The plastic nose cover of a warehouse truck needs a firm point for its top M8 screw, which lies on the centreline 1,016 mm above the floor and 45 mm ahead of the steering axis, with its axis tilted 22° up from horizontal toward the nose. The nearest structure is the underside of a steel column seat at 1,080 mm, whose front edge lies 135 mm behind the steering axis. Someone leaning on the cover may push along the screw with 300 N, and nothing may hang below 995 mm, because the drive unit passes there when it is lifted out; 150 are made a year.

The screw point hangs in free space, 180 mm ahead of the seat's edge and 64 mm below it. One bent strip bridges both distances: 8 x 40 mm mild steel, laser-cut, with its flat end welded 50 mm deep under the seat.

The front end is bent down by 68°, which sets its face square to the tilted screw. The leg ends about 15 mm past the hole's centre and stays just above the drive unit's path.

A push of 300 N has a lever of 123 mm about the seat's edge. That is 37 N·m on a section modulus of 427 mm³, or 87 MPa, well under the steel's yield of 235.

The thickness also gives the M8 screw one diameter of thread, enough for a cover screw. The bend's inside radius is 16 mm, twice the thickness.

CAD program (FreeCAD, mm):

```python
"""Cover stay. Welded under the column's seat; its leg lies square to the cover's top screw. Drawn in the truck's place."""

import math
import FreeCAD as App
import Part
from FreeCAD import Vector

UP = Vector(0, 0, 1)
REAR = Vector(0, 1, 0)


def sin(angle):
    return math.sin(math.radians(angle))


def cos(angle):
    return math.cos(math.radians(angle))


def tan(angle):
    return math.tan(math.radians(angle))


BULKHEAD_Z = 1080
SEAT_Y = 135
COVER_Y = -207
BELLY_Z = 300
BELLY_R = 1920
SHIELD_DEPTH = 12
CUP_TOP_Z = 1020
CUP_L = 9.5
STAY_T, STAY_W = 8, 40
LEG_L = 68


def belly(z, sunk):
    """The place on the middle of the nose cover at a height, so far under its outer face, and the way out of the cover there."""
    rise = math.degrees(math.asin((z - BELLY_Z) / (BELLY_R - sunk)))
    return Vector(0, COVER_Y + BELLY_R - (BELLY_R - sunk) * cos(rise), z), Vector(0, -cos(rise), sin(rise))


cup, way = belly(CUP_TOP_Z, SHIELD_DEPTH)
seat = cup - way * CUP_L
angle = math.degrees(math.acos(way.z))
corner = seat.y + (BULKHEAD_Z - seat.z) / tan(angle)
start, radius = corner + 3 * STAY_T * tan(angle / 2), 2 * STAY_T
outer = radius + STAY_T

# Side profile: top flange, bend and leg
axis = Vector(-STAY_W / 2, start, BULKHEAD_Z - outer)
middle = Vector(0, -sin(angle / 2), cos(angle / 2))
top = REAR * (SEAT_Y + 50 - start)
leg = Vector(0, -cos(angle), -sin(angle)) * LEG_L

profile = Part.Wire([
    Part.LineSegment(axis + UP * outer + top, axis + UP * outer).toShape(),
    Part.Arc(axis + UP * outer, axis + middle * outer, axis + way * outer).toShape(),
    Part.LineSegment(axis + way * outer, axis + way * outer + leg).toShape(),
    Part.LineSegment(axis + way * outer + leg, axis + way * radius + leg).toShape(),
    Part.LineSegment(axis + way * radius + leg, axis + way * radius).toShape(),
    Part.Arc(axis + way * radius, axis + middle * radius, axis + UP * radius).toShape(),
    Part.LineSegment(axis + UP * radius, axis + UP * radius + top).toShape(),
    Part.LineSegment(axis + UP * radius + top, axis + UP * outer + top).toShape(),
])
stay = Part.Face(profile).extrude(Vector(STAY_W, 0, 0))

# Rounded corners at the foot of the leg
corners = [e for e in stay.Edges if abs(e.Length - STAY_T) < 1e-4 and e.CenterOfMass.z < CUP_TOP_Z]
stay = stay.makeFillet(8, corners)

# Hole for the cover's top screw
stay = stay.cut(Part.makeCylinder(8 / 2, 21, cup + way, way * -1))

result = stay
Part.show(result)
```
